In a camera gimbal, 20 mm tubes lie in saddles that are fixed to plates. This part is the cap that closes a saddle over its tube. When it is eased, the tube must slide for balancing while the saddle stays on its plate. From the tube's axis, the saddle's face is 0.5 mm away on the far side, with M3 threads 13.5 mm to either side that take cap screws with 5.5 mm heads. The hardest-worked pair holds the camera in a 3 g landing, and each cap must then keep the tube from turning under 3 N m. Low weight matters, since most of the caps swing with the camera. The yearly need is 400.

A light cap that still grips is a strap over the tube with two ears. Milled from 6061-T6, it is 8 mm thick along the tube, with a 2.5 mm crown and ears up to 9 mm from the axis. A full block would carry metal above the ears that does nothing.

The cap begins 0.5 mm from the tube's axis, so 1 mm stays open to the saddle and the screws always pinch the tube. To hold 3 N m at a friction of 0.2, each screw needs 3 / (4 x 0.2 x 0.010) = 375 N, which is easy for an M3.

A 3.5 mm fillet joins crown and ear. It ends 10.0 mm from the middle, and the screw head begins at 10.75 mm, so the head sits flat. The screw holes are 3.2 mm.

CAD program (FreeCAD, mm):

```python
"""Gimbal clamp. The cap over a tapped clamp. With its screws eased, the tube slides for balance and the plate stays on."""

import FreeCAD as App
import Part
from FreeCAD import Vector

M3_CLOSE = 3.2
TUBE_D = 20
CLAMP_W, CLAMP_T, CLAMP_PITCH, CLAMP_GAP = 34, 8, 27, 1
CAP_R, CAP_EAR = 12.5, 9  # outer half of its tube clamps

ears = Part.makeBox(CLAMP_W, CAP_EAR - CLAMP_GAP / 2, CLAMP_T, Vector(-CLAMP_W / 2, CLAMP_GAP / 2, -CLAMP_T / 2))
ears = ears.makeFillet(1, [e for e in ears.Edges if abs(e.CenterOfMass.z) < 0.01])

base = Vector(0, 0, -CLAMP_T / 2)
cap = ears.fuse(Part.makeCylinder(CAP_R, CLAMP_T, base))
cap = cap.cut(Part.makeBox(CLAMP_W, CLAMP_W, CLAMP_T, Vector(-CLAMP_W / 2, CLAMP_GAP / 2 - CLAMP_W, -CLAMP_T / 2)))
cap = cap.removeSplitter()

# upright edges where the ears meet the round
corners = [
    e
    for e in cap.Edges
    if abs(e.CenterOfMass.z) < 0.01 and abs(e.CenterOfMass.y - CAP_EAR) < 0.01 and abs(e.CenterOfMass.x) < CAP_R
]
cap = cap.makeFillet(3.5, corners)
cap = cap.cut(Part.makeCylinder(TUBE_D / 2, CLAMP_T, base))

for x in (-CLAMP_PITCH / 2, CLAMP_PITCH / 2):
    cap = cap.cut(Part.makeCylinder(M3_CLOSE / 2, CAP_R, Vector(x, 0, 0), Vector(0, 1, 0)))

result = cap
Part.show(result)
```
